On each side of our waddling toy a disc turns with the drive wheel, lifts the body and moves a wing. Please design that disc. Datum: the axle's centre, with y along the disc's long way.

Three pegs from the wheel hold it, at (-14, 0), (14, 0) and (0, -14) mm. A wing rod's pin plugs in from outside at (0, 14) and pulls with up to 20 N. All of them need the range's hole: 7 mm through a 7 mm thickness, with a 9 mm recess 2 mm deep at both faces.

The wheel beside it runs on a ring of 27.4 mm radius. Twice a turn the disc must take over from the ring and lift the axle to 34.8 mm above the table, where the toy stands level; in between it must stay clear of the table. It turns at about 80 rpm and carries at most 3 N. Spare holes on the 14 mm grid are welcome. 200,000 a year.

The level stance fixes the long half at 34.8 mm. I make the short half 22.2 mm, which keeps the middle of each flank 5 mm inside the ring's radius, and so off the table while the ring carries. Ends of 13 mm radius blend into flatter flanks, so the disc takes the load over without a corner.

That outline holds eleven grid holes: three by three, and one more at each end. The pegs and the rod's pin use four of them. The four corner holes come within about 1 mm of the edge at their recesses. That is thin, but none of them carries load here.

The forces are small, so the section follows from moulding. A 1.2 mm web lies at mid-thickness, with a rim and a ring round each hole, drafted 1 degree to both faces. It is ABS with a straight pull, and one mould serves both sides because the faces are alike. The gate goes on the middle of a flank, which never touches the table.

The part in CadQuery (millimetres):

```python
"""Oval. The crank. Its outline is a four-centre oval, whose rim cuts through four rings without holes, at (±14, ±28)."""

import math
import cadquery as cq

PITCH = 14
THICK = PITCH / 2
HOLE_D = 7
MOUTH_D = 9  # the recess at each end of a hole takes the peg's bead
CATCH = 5  # from a face to the edge that the bead catches
RING_D = 11.4
RIM = 1.2
WEB = 1.2
POCKET_R = 0.55
EDGE_R = 0.4
DRAFT = 1
PEG_L = 6.8
FOOT_Z = PITCH / 2 + THICK + PEG_L  # from the table to the middle of the toy frame's lowest blocks; the axle lies a pitch higher
AXIS_Z = FOOT_Z + PITCH
OVAL_A, OVAL_B, OVAL_END_R = AXIS_Z, 22.2, 13


def grid(columns, rows):
    return [((i - (columns - 1) / 2) * PITCH, (k - (rows - 1) / 2) * PITCH) for i in range(columns) for k in range(rows)]


def kit_hole():
    """The kit's hole along z: a land in the middle, and a recess with a sloping floor at each mouth."""
    land = CATCH - THICK / 2
    upper = [(HOLE_D / 2, land), (MOUTH_D / 2 - 0.05, land + 0.3), (MOUTH_D / 2, THICK / 2 + 0.1), (0, THICK / 2 + 0.1)]
    profile = [(r, -z) for r, z in reversed(upper)] + upper
    return cq.Workplane("XZ").polyline(profile).close().revolve(360, (0, 0, 0), (0, 1, 0))


def pockets(outline, rings, cut_rings):
    """What rim and rings leave of the lower face, with round corners, drafted up to the web."""
    inside = outline.offset2D(-RIM - POCKET_R)[0]
    cores = cq.Sketch().face(inside).push([*rings, *cut_rings]).circle(RING_D / 2 + POCKET_R, mode="s").clean()
    remnants = cq.Sketch().face(inside).push(cut_rings).circle(MOUTH_D / 2 - POCKET_R, mode="i").clean()
    faces = [f for f in [*cores, *remnants] if f.Area() > 0.2]

    depth = (THICK - WEB) / 2
    bottom = cq.Location((0, 0, -THICK / 2))
    hollows = [
        cq.Solid.extrudeLinear(f.outerWire().offset2D(POCKET_R)[0].moved(bottom), [], cq.Vector(0, 0, depth), DRAFT)
        for f in faces
    ]
    # rings that stand free within a pocket
    islands = [(w.Center().x, w.Center().y) for f in faces for w in f.innerWires()]
    free_rings = (
        cq.Workplane("XY", origin=(0, 0, -THICK / 2))
        .pushPoints(islands)
        .circle(RING_D / 2)
        .extrude(depth, taper=-DRAFT)
    )
    return cq.Workplane(obj=cq.Compound.makeCompound(hollows)).cut(free_rings)


def perforated(outline, holes, cut_rings):
    """A flat piece of the kit about z = 0: rim and rings on a middle web, drafted both ways."""
    hollows = pockets(outline, holes, cut_rings)
    hole = kit_hole().val()
    return (
        cq.Workplane(obj=cq.Solid.extrudeLinear(outline, [], cq.Vector(0, 0, THICK / 2), DRAFT))
        .faces(">Z")
        .edges()
        .fillet(EDGE_R)
        .mirror("XY", union=True)
        .cut(hollows)
        .cut(hollows.mirror("XY"))
        .cut(cq.Workplane("XY").pushPoints(holes).eachpoint(lambda loc: hole.moved(loc)))
    )


end = OVAL_A - OVAL_END_R
flank_r = (end**2 + OVAL_B**2 - OVAL_END_R**2) / (2 * (OVAL_B - OVAL_END_R))
turn = math.atan2(end, flank_r - OVAL_B)
x, y = OVAL_END_R * math.cos(turn), end + OVAL_END_R * math.sin(turn)
outline = (
    cq.Workplane("XY")
    .moveTo(x, -y)
    .threePointArc((OVAL_B, 0), (x, y))
    .threePointArc((0, OVAL_A), (-x, y))
    .threePointArc((-OVAL_B, 0), (-x, -y))
    .threePointArc((0, -OVAL_A), (x, -y))
    .close()
    .val()
)
holes = [*grid(3, 3), (0, 2 * PITCH), (0, -2 * PITCH)]

result = perforated(outline, holes, cut_rings=[(i * PITCH, k * 2 * PITCH) for i in (1, -1) for k in (1, -1)])
```
